- Carries a motor's speed controller in a drone's belly cover and passes its heat to the air outside.
- Datum: centre of the cover's four screw bosses, which stand 31 mm apart across and 60 mm apart fore and aft, for 2.2 mm screws.
- The controller's flat heat sink, 40 mm long and 22 mm wide, is centred 6 mm aft of the datum. It reaches through a window 23.2 mm wide, from 26 mm ahead to 26.6 mm aft.
- The cover's floor is flat for 44 mm across. It is free from 36 mm ahead to 37 mm aft.
- Heat: about 4 W in cruise, with 16 m/s of air along the outside and up to 40 °C.
- Dust and rain from below.
- Quantity: 2,000 a year.

The plate needs area in the airstream and a flat seat for the controller. Aluminium 5052-H32 sheet of 1 mm spreads the heat and stands the weather. It is laser cut, tumbled to take off the burrs, and left bright.

It measures 38 x 68 mm, which covers the window with at least 7 mm of lap all round. At about 60 W/m²K the outer face sheds 4 W with a rise of 4 / (60 × 0.0026 m²) = 26 K, an estimate to be tested on a hot day.

Four 2.6 mm holes give the 2.2 mm screws some play for the moulded bosses. They leave at least 2.2 mm of metal to the edge. The corners have a 4 mm radius.

The model, in FreeCAD:

```python
"""Belly spreader."""

import FreeCAD as App
import Part
from FreeCAD import Vector

SPREADER_T = 1
KEEL_PLATE = (38, 68)
KEEL_PLATE_HOLES = (31, 60)


def grid(w, l, at=(0, 0)):
    return [(at[0] + i * w / 2, at[1] + j * l / 2) for i in (-1, 1) for j in (-1, 1)]


size = KEEL_PLATE
holes = grid(*KEEL_PLATE_HOLES)

plate = Part.makeBox(size[0], size[1], SPREADER_T, Vector(-size[0] / 2, -size[1] / 2, 0))
corners = [e for e in plate.Edges if abs(e.BoundBox.ZLength - SPREADER_T) < 0.01]
plate = plate.makeFillet(4, corners)
for x, y in holes:
    plate = plate.cut(Part.makeCylinder(1.3, SPREADER_T + 2, Vector(x, y, -1)))

result = plate
Part.show(result)
```
